- Backs up the lower edge of a wall cabinet's face frame, below the bottom board, and gives the frame's dowels something to hold in.
- Datum: middle of the case's lower edge, at the rear face of the frame.
- The bottom board's underside is 32 mm up. It carries 150 N of crockery, and its grain runs from side to side.
- The cabinet's sides are 564 mm apart.
- Four 8 mm dowels come through the frame and stand 18 mm out of its rear face, 8 mm up, at 80 and 272 mm either side of the middle.
- Free depth behind the frame: 377 mm, as far as the back.
- Heated room, timber at 8 to 12% moisture.
- Quantity: 60 a year.

The space is 32 mm high and 564 long, so a planed pine strip of that height and length fills it and ends level with the case's lower edge. Its grain runs the same way as the board's, so the two can be glued along their whole length without fighting each other.

I make it 22 mm deep. The dowels reach 18 mm into it, and the 8 mm holes go right through, so surplus glue can escape at the rear. The low dowel line leaves only 4 mm of pine under each hole, and the outer holes leave 6 mm to the ends. The strip is therefore sawn to length first and bored through the frame once both are glued in place. It needs no other machining.

The model, in CadQuery:

```python
"""Foot batten. Origin: middle of the lower front edge."""

import cadquery as cq

WIDTH = 600
PANEL = 18
STOCK = 22  # thickness of face frame and door
INSIDE = WIDTH - 2 * PANEL
FRAME_W = 50
DOWEL_D = 8
FOOT_OUTER_X, FOOT_INNER_X, FOOT_Z = 272, 80, 8  # the four dowels along the lower edge
FOOT_XS = (-FOOT_OUTER_X, -FOOT_INNER_X, FOOT_INNER_X, FOOT_OUTER_X)
BATTEN_H = FRAME_W - PANEL  # the batten that takes them carries the bottom's front edge


batten = (
    cq.Workplane("XY")
    .box(INSIDE, STOCK, BATTEN_H, centered=(True, False, False))
    .copyWorkplane(cq.Workplane("XZ"))
    .pushPoints([(x, FOOT_Z) for x in FOOT_XS])
    .hole(DOWEL_D)
)

result = batten
```
